- Links a table robot's upright base axis (J1) to its level second axis (J2).
- Datum: J1's axis and its output face; x forward.
- J1 output below, J2 output at the side: each 97 mm across, M5 threads every 30° on a 72 mm circle, one 6 mm pin. J2's axis lies 85 ahead and 122 up; its face is 34 to the side.
- Each reducer's housing turns against this part: 115 mm across from 4 behind the output face, and 147 across from 9 behind, screw heads included. Base and arm begin 25 behind. J2's flange also carries the striker, which reaches 1 past the output face.
- J1's screws are driven straight from above, J2's from the far side.
- The arm's motor housing sweeps round J2 from radius 91 outward.
- A striker on the arm must be stopped 0.5° past -144.5° and +69° from upright.
- A steel stop tab, 15 thick, is held at the front: root 78 to 88 ahead, from 24 below to 26 above the datum, two M6. It takes 3.2 kN sideways at J1's peak, and about 8 kN in a runaway, which bends the stop on the base.
- A 25 mm wire bundle passes from axis to axis.
- J2 holds 121 N m, peak 333; J1 peak 304.
- IP54. 300 a year, no hard moulds.

Two outputs at right angles, with wires running between them, call for a hollow body. Sand casting in A356 gives that around one core. The shell is 6 mm thick, and 9 mm behind each output, where the screws clamp.

J2 sits in a barrel 164 mm across, and its zero-notch pad reaches radius 87. Both stay inside the arm's sweep at 91. Each output is centred in a milled register 2.5 mm deep.

The barrel stands over part of J1's screw ring. Two of the twelve places are left empty there. Seven screws are reached through 12 mm holes and three through a 58 x 46 mm window behind. A 96 mm opening in the barrel's far end reaches all twelve J2 screws.

Two lugs cast in the J2 recess stop the striker. The stop tab lies in a milled slot 15.2 mm wide, so the slot's flanks take the knock and the M6 screws hold the tab down on the slot's floor. A runaway's 8 kN acts 35 mm below the slot's middle. In its 0.2 mm of play the tab tilts and bears on the slot's ends, with about 10 kN on the lower one. A356 in T6, which the casting needs, yields at about 165 MPa, so some 6 mm of that flank, 10 deep, dents by a few hundredths. The 8 kN also acts 12 mm ahead of the flanks' middle, and these 96 N m try to tip the tab out. Over half its width, 7.5 mm, that is 6.4 kN on each screw; M6 screws of class 8.8, fully tightened, clamp with about 9. Whoever renews the bent stop must also look for a dented slot and a loose tab.

The part in CadQuery (millimetres):

```python
"""Shoulder. The origin lies on J1's axis, 242 below J1's output face; x points forward, y up, z toward the J2 output."""

from math import copysign, cos, hypot, pi, radians, sin, sqrt, tan
import cadquery as cq

J2_HEIGHT, J2_AHEAD = 364, 85
J2_RANGE = (-144.5, 69)
DRAFT, STOCK, CORE_R = 1.2, 2, 3  # of the sand castings; CORE_R rounds their inside corners
LEAD_IN = 0.5
PITCH = {3: 0.5, 4: 0.7, 5: 0.8, 6: 1, 8: 1.25, 10: 1.5}
CLEARANCE = {3: 3.4, 4: 4.5, 5: 5.5, 6: 6.6, 8: 9, 10: 11}
NOTCH_W, NOTCH_H = 4.1, 3.5  # zero notches: a 4 mm gauge blade enters both sides of a joint only at its zero
NOTCH_FLOOR = {"J1": 81.5, "J2": 75.5, "J3": 57.5, "J4": 44, "J5": 26.5, "J6": 28.5}  # the radius from which both notches of a joint have straight flanks


class SIZE_32:
    od, body, out = 147, 115, 25
    out_d, out_pcd, screw, out_pin = 97, 72, 5, 6


RING_SCREWS = 12
PIN_AT, OUT_PIN_AT = 15, 45  # degrees; one dowel clocks a reducer's flange, one its output
REGISTER = 2.5


class SLEEVE_32:
    flange, flange_t = 56, 4


STRIKER_HALF, LUG_ARC, OVERTRAVEL = 27, 18, 0.5  # degrees; a striker with its buffers lies on its reducer's dowel and the two flange screws beside it


def polar(r, angle, centre=(0, 0)):
    return centre[0] + r * cos(radians(angle)), centre[1] + r * sin(radians(angle))


def circle_of(pcd, count, start=0, centre=(0, 0)):
    return [polar(pcd / 2, start + 360 * k / count, centre) for k in range(count)]


def pairs(*spots):
    """Each spot, and its mirror image across the first axis."""
    return [(a, side * b) for a, b in spots for side in (1, -1)]


BASE_R = 89
J1_SEAT = 217
EARTH_IN_SHOULDER = 15
SEAM, BARREL_R, SHOULDER_HALF, SHOULDER_WALL = 218, 82, 57, 6
SHOULDER_ROWS = [(214.5, -85, 85, 85, 2), (238, -84, 84, 84.5, 2), (262, -66, 82, 79, 2.1), (288, -46, 78, 71, 2.4), (305, -32, 72, 63, 2.7), (315, -20, 64, 54, 3)]  # height, back, front, half width, fullness
NECK_ROWS = [(214, 88), (250, 88), (275, 91), (300, 104)]  # height, front
SCOOP_R, SCOOP_HALF = 100, 56
J1_FLOOR, J2_FACE, OUTPUT_WALL_32, CABLE_HOLE_32 = J1_SEAT + SIZE_32.out, 34, 9, 48


class J2_STOP:
    unit = SIZE_32
    recess, floor, lug, track = SIZE_32.od + 4, J2_FACE + REGISTER, 5.5, 5  # the recess round the reducer, its floor, the lugs' height on it, the track's depth in it


J2_ZERO_AT, ZERO_PAD = 7, (78, 87, -7, 7)  # on the barrel's front
DRIVER_HOLE = 12
CAP_T = 4
DRIVER_ASIDE = 3
CAP_LEVELS, UNDER_THE_BARREL = {0: 424, 1: 418, 3: 314, 4: 309}, 2  # by a screw's place in the ring, from the front; the rearmost three are reached through the hatch
SHOULDER_CLIP = (40, 255, 56)
HATCH_AT = (-48, 287)
HATCH_SLOPE = 138
HATCH = (74, 62)
HATCH_WINDOW = (-32, 26, -23, 23)
HATCH_SCREWS = pairs((31, 27), (-17, 27))
HATCH_RIB = -56, 15  # front and half width of the rib through which the floor feeds the hatch's pad as it freezes
TAB_W = 15
TAB_ROOT, TAB_SCREWS, TAB_PLAY = (78, 88, 268), (244, 259), 0.2  # back, front and top of the root, whose slot takes the knock
TAB_BOSS = [(56, 245), (95, 245), (95, 277), (72, 277), (56, 266)]
ACCESS_D = 96
JOINT_COVER_SCREWS = circle_of(107, 4, 45)
FACING = {"X": ((0, 1, 0), (1, 2)), "Y": ((1, 0, 0), (0, 2)), "Z": ((1, 0, 0), (0, 1))}


def on(way, level, spots=((0, 0),)):
    """Places on the face that looks along way ("+Z"); a spot has the two other coordinates in their order."""
    axis, (across, others) = "XYZ".index(way[1]), FACING[way[1]]
    places = []
    for spot in spots:
        origin, normal = [level] * 3, [0, 0, 0]
        origin[others[0]], origin[others[1]] = spot
        normal[axis] = int(way[0] + "1")
        places.append(cq.Location(cq.Plane(tuple(origin), across, tuple(normal))))
    return places


def placed(body, places):
    """A copy of the body at each place."""
    return cq.Workplane().newObject([body.val().moved(place) for place in places])


def turned(profile):
    """A body of revolution about Z from its corners (r, z)."""
    return cq.Workplane("XZ").polyline(profile).close().revolve(360, (0, 0, 0), (0, 1, 0))


def drilled(places, d, depth):
    """Holes through a wall of that depth."""
    return placed(turned([(0, 0), (d / 2, 0), (d / 2, -depth), (0, -depth)]), places)


def bored(places, d, depth, lead=0):
    """Round seats with a flat floor."""
    mouth = [(d / 2 + lead, 0), (d / 2, -lead)] if lead else [(d / 2, 0)]
    return placed(turned([(0, 0), *mouth, (d / 2, -depth), (0, -depth)]), places)


def tapped(places, m, depth, through=False):
    """Threads; under a blind one the core hole goes three pitches on."""
    core, end = (m - PITCH[m]) / 2, -depth - 3 * PITCH[m]
    tip = [(0, -depth)] if through else [(core, -depth), (core, end), (0, end - core * tan(radians(20)))]
    return placed(turned([(0, 0), (m / 2, 0), (m / 2, -depth), *tip]), places)


def pinned(places, d, depth):
    """Pin holes through a wall of that depth, H7."""
    return bored(places, d, depth, 0.3)


def backfaced(places, d, depth):
    """A flat for screw heads behind a wall of that depth, reached through its hole."""
    return placed(turned([(0, -depth), (d / 2, -depth), (d / 2, -depth - 2 * STOCK), (0, -depth - 2 * STOCK)]), places)


def milled(places, outline, depth=0, over=0):
    """Flats and pockets of that outline, from over above the places to depth below them."""
    return placed(prism(outline, -depth, over), places)


def zero_notch(way, level, floor, angle, centre=(0, 0), depth=NOTCH_H):
    """In the rim of a joint's face: its flanks run straight outward from the radius floor."""
    length = 12
    notch = cq.Workplane().slot2D(length + NOTCH_W, NOTCH_W, angle).extrude(-depth)
    return placed(notch, on(way, level, [polar(floor + length / 2, angle, centre)]))


def disc(d, spot=(0, 0)):
    return cq.Sketch().push([spot]).circle(d / 2).reset()


def oblong(x0, x1, y0, y1, r=0):
    outline = cq.Sketch().push([((x0 + x1) / 2, (y0 + y1) / 2)]).rect(x1 - x0, y1 - y0).reset()
    return outline.vertices().fillet(r).reset() if r else outline


def shifted(spots, by):
    return [(x + by[0], y + by[1]) for x, y in spots]


def sector(r0, r1, a0, a1, r):
    middle = (a0 + a1) / 2
    return (
        cq.Sketch()
        .arc(polar(r1, a0), polar(r1, middle), polar(r1, a1))
        .segment(polar(r1, a1), polar(r0, a1))
        .arc(polar(r0, a1), polar(r0, middle), polar(r0, a0))
        .segment(polar(r0, a0), polar(r1, a0))
        .assemble()
        .reset()
        .vertices()
        .fillet(r)
        .reset()
    )


def prism(outline, z0, z1, draft=None):
    return cq.Workplane("XY", origin=(0, 0, z0)).placeSketch(outline).extrude(z1 - z0, taper=draft)


def drawn(outline, z0, z1, parting=0, draft=DRAFT):
    """A cast body that has this outline at the parting and draws to both sides of it."""
    halves = []
    if z1 > parting:
        halves.append(prism(outline, parting, z1, draft))
    if z0 < parting:
        halves.append(prism(outline, parting, 2 * parting - z0, draft).mirror("XY", (0, 0, parting)))
    return halves[0].union(halves[1]) if len(halves) > 1 else halves[0]


def drum(d, z0, z1, centre=(0, 0)):
    """A round core with rounded ends."""
    return cq.Workplane("XY", origin=(*centre, z0)).circle(d / 2).extrude(z1 - z0).edges("%CIRCLE").fillet(CORE_R)


def section(y, x0, x1, half, fullness):
    """The outline across Y; fullness 2 is an ellipse, 4 nearly square. Both halves lean in from Z = 0 by the draft."""
    middle, wide, lean = (x0 + x1) / 2, (x1 - x0) / 2, 1.5 * tan(radians(DRAFT)) * half
    turns = [k * pi / 400 for k in range(401)]
    rise = [abs(sin(t)) ** (2 / fullness) if 0 < k < 400 else 0 for k, t in enumerate(turns)]
    edges = []
    for high in (-half, half):
        fine = [cq.Vector(middle + (wide - lean * r) * copysign(abs(cos(t)) ** (2 / fullness), cos(t)), y, high * r) for t, r in zip(turns, rise)]
        run = [0]
        for a, b in zip(fine, fine[1:]):
            run.append(run[-1] + (b - a).Length)
        points = [fine[0]]
        for k in range(1, 12):
            s = run[-1] * k / 12
            i = max(j for j, length in enumerate(run) if length <= s)
            points.append(fine[i] + (fine[i + 1] - fine[i]) * ((s - run[i]) / (run[i + 1] - run[i])))
        points.append(fine[-1])
        ways = [cq.Vector(-lean, 0, way * high).normalized() * (run[-1] / 12) for way in (1, -1)]
        edges.append(cq.Edge.makeSpline(points, tangents=ways, parameters=list(range(13)), scale=False))
    return cq.Wire.assembleEdges(edges)


def evened(rows, count=16):
    """Rows at even steps, on curves that pass through the given ones without overshoot."""
    steps = [hypot(b[0] - a[0], max(abs(v - u) for u, v in zip(a[1:4], b[1:4]))) for a, b in zip(rows, rows[1:])]
    rates = [[(v - u) / h for u, v in zip(a, b)] for a, b, h in zip(rows, rows[1:], steps)]
    slopes = [rates[0], *([2 * p * q / (p + q) if p * q > 0 else 0 for p, q in zip(a, b)] for a, b in zip(rates, rates[1:])), rates[-1]]
    out = []
    for i in range(count):
        s, k = i * sum(steps) / (count - 1), 0
        while k < len(steps) - 1 and s > steps[k]:
            s, k = s - steps[k], k + 1
        t, h = s / steps[k], steps[k]
        out.append([(1 + 2 * t) * (1 - t) ** 2 * a + t * (1 - t) ** 2 * h * p + t * t * (3 - 2 * t) * b + t * t * (t - 1) * h * q for a, b, p, q in zip(rows[k], rows[k + 1], slopes[k], slopes[k + 1])])
    return out


def inside(rows, wall):
    """The rows of the room behind a wall."""
    out = []
    for k, (x, y0, y1, half, fullness) in enumerate(rows):
        a, b = rows[max(k - 1, 0)], rows[min(k + 1, len(rows) - 1)]
        thick = [wall * hypot(1, (b[i] - a[i]) / (b[0] - a[0])) for i in (1, 2, 3)]
        out.append((x, y0 + thick[0], y1 - thick[1], half - thick[2], fullness))
    return out


def skin(rows):
    return cq.Workplane(obj=cq.Solid.makeLoft([section(*row) for row in evened(rows)]))


def output_seat(body, way, level, centre, unit, sleeve, wall, hole, screws=None):
    """Where a link sits on a hollow reducer's output: register, room for the cable sleeve's flange, the ring of screws and the dowel."""
    out = int(way[0] + "1")
    return (
        body.cut(bored(on(way, level + out * REGISTER, [centre]), unit.out_d, REGISTER, LEAD_IN))
        .cut(bored(on(way, level, [centre]), sleeve.flange + 0.2, sleeve.flange_t + 0.1, LEAD_IN))
        .cut(bored(on(way, level, [centre]), hole, wall + STOCK + 1))
        .cut(drilled(on(way, level, screws or circle_of(unit.out_pcd, RING_SCREWS, 0, centre)), CLEARANCE[unit.screw], wall + STOCK + 1))
        .cut(pinned(on(way, level, [polar(unit.out_pcd / 2, -OUT_PIN_AT, centre)]), unit.out_pin, wall + STOCK + 1))
    )


def striker_run(first, last):
    """The arc that a striker sweeps while its first screw goes from one angle to the other."""
    return first - PIN_AT - STRIKER_HALF - OVERTRAVEL, last - PIN_AT + STRIKER_HALF + OVERTRAVEL


def stop_lugs(body, stop, run, centre):
    """Cast on the floor of the recess, with two degrees of stock toward the striker."""
    half = LUG_ARC / 2 + 1
    lug = drawn(sector(stop.unit.body / 2, stop.recess / 2 + 1, -half, half, 2), stop.floor, stop.floor + stop.lug + STOCK, stop.floor)
    for middle in (run[0] + 2 - half, run[1] - 2 + half):
        body = body.union(lug.rotate((0, 0, 0), (0, 0, 1), middle).translate((*centre, 0)))
    return body


def stop_recess(body, stop, run, centre, level):
    """The room for a reducer's flange, and the striker's track from lug to lug."""
    top = on("+Z", stop.floor + stop.lug, [centre])
    return (
        body.cut(bored(on("+Z", level, [centre]), stop.recess, level - stop.floor - stop.lug, LEAD_IN))
        .cut(bored(top, stop.unit.body + 3, stop.lug))
        .cut(milled(top, sector(stop.unit.body / 2 - 3.5, stop.recess / 2 - 0.3, *run, 3.1), stop.lug + stop.track))
    )


J2 = (J2_AHEAD, J2_HEIGHT)
J2_RUN = striker_run(90 + J2_RANGE[0], 90 + J2_RANGE[1])
SHOULDER_EARTH = polar(SIZE_32.out_pcd / 2, EARTH_IN_SHOULDER, J2)
HATCH_PLACE = cq.Location((*HATCH_AT, 0), (0, 0, 1), HATCH_SLOPE) * cq.Location(cq.Plane.named("YZ"))
J1_RING = [(min(k, RING_SCREWS - k), spot) for k, spot in enumerate(circle_of(SIZE_32.out_pcd, RING_SCREWS))]
J1_OUT_SCREWS = [spot for k, spot in J1_RING if k != UNDER_THE_BARREL]
DRIVER_CAPS = [on("+Y", CAP_LEVELS[k], [(x - DRIVER_ASIDE * (abs(x) < 1), z)])[0] for k, (x, z) in J1_RING if k in CAP_LEVELS]
CAP_WEBS = on("+Y", CAP_LEVELS[0], pairs(polar(SIZE_32.out_pcd / 2, 180 / RING_SCREWS)))  # join the three bosses in the barrel, so that the J2 wall feeds them all


def neck(wall=0):
    """The shoulder's upright front, which runs into the barrel."""
    outlines = []
    for height, front in NECK_ROWS:
        half, nose = SCOOP_HALF - wall, front - wall
        corner, lean = nose - (NECK_ROWS[0][1] - sqrt(NECK_ROWS[0][1] ** 2 - SCOOP_HALF**2)), 2
        sides = [
            cq.Edge.makeThreePointArc(
                cq.Vector(nose, height, 0),
                cq.Vector(nose - 0.26 * (nose - corner) - 0.6, height, side * half / 2),
                cq.Vector(corner, height, side * half),
            )
            for side in (1, -1)
        ]
        back = cq.Wire.makePolygon([cq.Vector(*p) for p in ((corner, height, half), (0, height, half), (-lean, height, 0), (0, height, -half), (corner, height, -half))])
        outlines.append(cq.Wire.assembleEdges(sides + list(back.Edges())))
    return cq.Workplane(obj=cq.Solid.makeLoft(outlines))


def shoulder_outside():
    body = (
        skin(SHOULDER_ROWS)
        .union(neck())
        .intersect(drawn(oblong(-130, 130, SEAM - STOCK - 1.4, SHOULDER_ROWS[-1][0] - 0.5), -100, 100))
    )
    for side in (1, -1):
        body = body.cut(cq.Workplane(obj=cq.Solid.makeCone(SCOOP_R, SCOOP_R + 4, 40, cq.Vector(*J2, side * SCOOP_HALF), cq.Vector(0, 0, side))))
    zero_pad = drawn(oblong(*ZERO_PAD, 2), 0, SHOULDER_HALF + STOCK)
    hatch_pad = drawn(oblong(-14, STOCK + 0.5, -HATCH[0] / 2 - 1, HATCH[0] / 2 + 1, 2), -HATCH[1] / 2 - 1, HATCH[1] / 2 + 1)
    body = (
        body.union(drawn(disc(2 * BARREL_R, J2), -SHOULDER_HALF - STOCK, SHOULDER_HALF + STOCK))
        .union(zero_pad.rotate((0, 0, 0), (0, 0, 1), J2_ZERO_AT).translate((*J2, 0)))
        .union(hatch_pad.rotate((0, 0, 0), (0, 0, 1), HATCH_SLOPE).translate((*HATCH_AT, 0)))
        .cut(drawn(disc(J2_STOP.recess - 2 * STOCK, J2), J2_STOP.floor + STOCK, SHOULDER_HALF + STOCK, SHOULDER_HALF + STOCK))
    )
    return stop_lugs(body, J2_STOP, J2_RUN, J2)


def shoulder_room():
    floor, wall, roof = J1_FLOOR + OUTPUT_WALL_32 + STOCK, SHOULDER_WALL, J2_STOP.floor - J2_STOP.track - SHOULDER_WALL
    room = (
        skin(inside(SHOULDER_ROWS, wall))
        .union(neck(wall + 0.5))
        .intersect(prism(oblong(-100, 120, floor, SHOULDER_ROWS[-1][0] - wall), -100, 100))
    )
    for side in (1, -1):
        room = room.cut(prism(disc(2 * (SCOOP_R + wall), J2), *sorted((side * (SCOOP_HALF - wall), side * 100))))
    room = (
        room.union(drum(2 * (BARREL_R - wall), wall - SCOOP_HALF, roof, J2))
        .cut(prism(disc(2 * BARREL_R, J2), roof, 100))
        .union(prism(oblong(25.5, 60, 295, 335, CORE_R), -roof + 1, roof - 1))  # the way down to the foremost output screws
    )
    for cap in DRIVER_CAPS + CAP_WEBS:
        room = room.cut(milled([cap], disc(DRIVER_HOLE + 7), CAP_T + 1, 14))
    tab_boss = cq.Workplane("XY", origin=(0, 0, 2 - TAB_W)).polyline(TAB_BOSS).close().extrude(2 * (TAB_W - 2)).edges("|Z").fillet(CORE_R)
    reducer = turned([(0, SEAM - 4), (SIZE_32.od / 2, SEAM - 4), (SIZE_32.od / 2, J1_FLOOR - 9), (SIZE_32.body / 2 + 1, J1_FLOOR - 9), (SIZE_32.body / 2 + 1, J1_FLOOR - REGISTER - STOCK),
                      (CABLE_HOLE_32 / 2 - STOCK, J1_FLOOR - REGISTER - STOCK), (CABLE_HOLE_32 / 2 - STOCK, floor + 1), (0, floor + 1)])
    return (
        room.cut(prism(oblong(-BASE_R, HATCH_RIB[0], J1_FLOOR, HATCH_AT[1]), -HATCH_RIB[1], HATCH_RIB[1]))
        .cut(tab_boss)
        .cut(prism(disc(SIZE_32.out_d + 4, J2), J2_FACE - OUTPUT_WALL_32 - STOCK, J2_FACE))
        .union(prism(disc(ACCESS_D, J2), -SHOULDER_HALF - STOCK, wall - SCOOP_HALF))
        .union(prism(disc(CABLE_HOLE_32 - 2 * STOCK, J2), 0, J2_FACE + REGISTER + STOCK))
        .union(reducer.rotate((0, 0, 0), (1, 0, 0), -90))
    )


tab, (back, front, top) = (TAB_W + TAB_PLAY) / 2, TAB_ROOT
part = (
    shoulder_outside()
    .cut(shoulder_room())
    .cut(milled(on("-Y", SEAM), disc(200), over=5))
    .cut(bored(on("-Y", SEAM), SIZE_32.od + 4, J1_FLOOR - 7 - SEAM, LEAD_IN))
    .cut(bored(on("-Y", J1_FLOOR - 7), SIZE_32.body + 6, 7 - REGISTER))
)
part = output_seat(part, "-Y", J1_FLOOR, (0, 0), SIZE_32, SLEEVE_32, OUTPUT_WALL_32, CABLE_HOLE_32, J1_OUT_SCREWS)
part = (
    part.cut(zero_notch("-Y", SEAM, NOTCH_FLOOR["J1"], -90))
    .cut(drilled([cap * cq.Location((0, 0, 13)) for cap in DRIVER_CAPS], DRIVER_HOLE, 13 + CAP_T + 8))
    .cut(backfaced(on("-Y", J1_FLOOR), SIZE_32.out_pcd + 11, OUTPUT_WALL_32))
)
for way, level in (("+Z", SHOULDER_HALF), ("-Z", -SHOULDER_HALF)):
    part = part.cut(milled(on(way, level, [J2]), disc(2 * ZERO_PAD[1] + 6), over=STOCK + 1))
part = stop_recess(part, J2_STOP, J2_RUN, J2, SHOULDER_HALF)
part = part.cut(zero_notch("+Z", SHOULDER_HALF, NOTCH_FLOOR["J2"], J2_ZERO_AT, J2))
part = output_seat(part, "+Z", J2_FACE, J2, SIZE_32, SLEEVE_32, OUTPUT_WALL_32, CABLE_HOLE_32)
part = (
    part.cut(tapped(on("+Z", J2_FACE, [SHOULDER_EARTH]), 4, OUTPUT_WALL_32 + STOCK, through=True))
    .cut(tapped(on("+Z", J2_FACE, [polar(*SHOULDER_CLIP[:2], J2)]), 5, OUTPUT_WALL_32 + STOCK, through=True))
    .cut(milled(on("-Z", J2_FACE - OUTPUT_WALL_32, [J2]), disc(2 * SHOULDER_CLIP[0] + 11), over=STOCK + 1))
    .cut(tapped(on("-Z", -SHOULDER_HALF, shifted(JOINT_COVER_SCREWS, J2)), 4, 7.5, through=True))
    .cut(milled(on("+X", back), oblong(SEAM - 9, top + 3.5, -tab, tab, 3.1), over=front - back + 4))
    .cut(tapped(on("+X", back, [(y, 0) for y in TAB_SCREWS]), 6, 14))
    .cut(milled([HATCH_PLACE], oblong(-HATCH[0] / 2 - 5, HATCH[0] / 2 + 5, -HATCH[1] / 2 - 5, HATCH[1] / 2 + 5, 8), over=STOCK + 2))
    .cut(milled([HATCH_PLACE], oblong(*HATCH_WINDOW, 6.1), 14))
    .cut(tapped([HATCH_PLACE * cq.Location((*spot, 0)) for spot in HATCH_SCREWS], 3, 14, through=True))
)

result = part
```
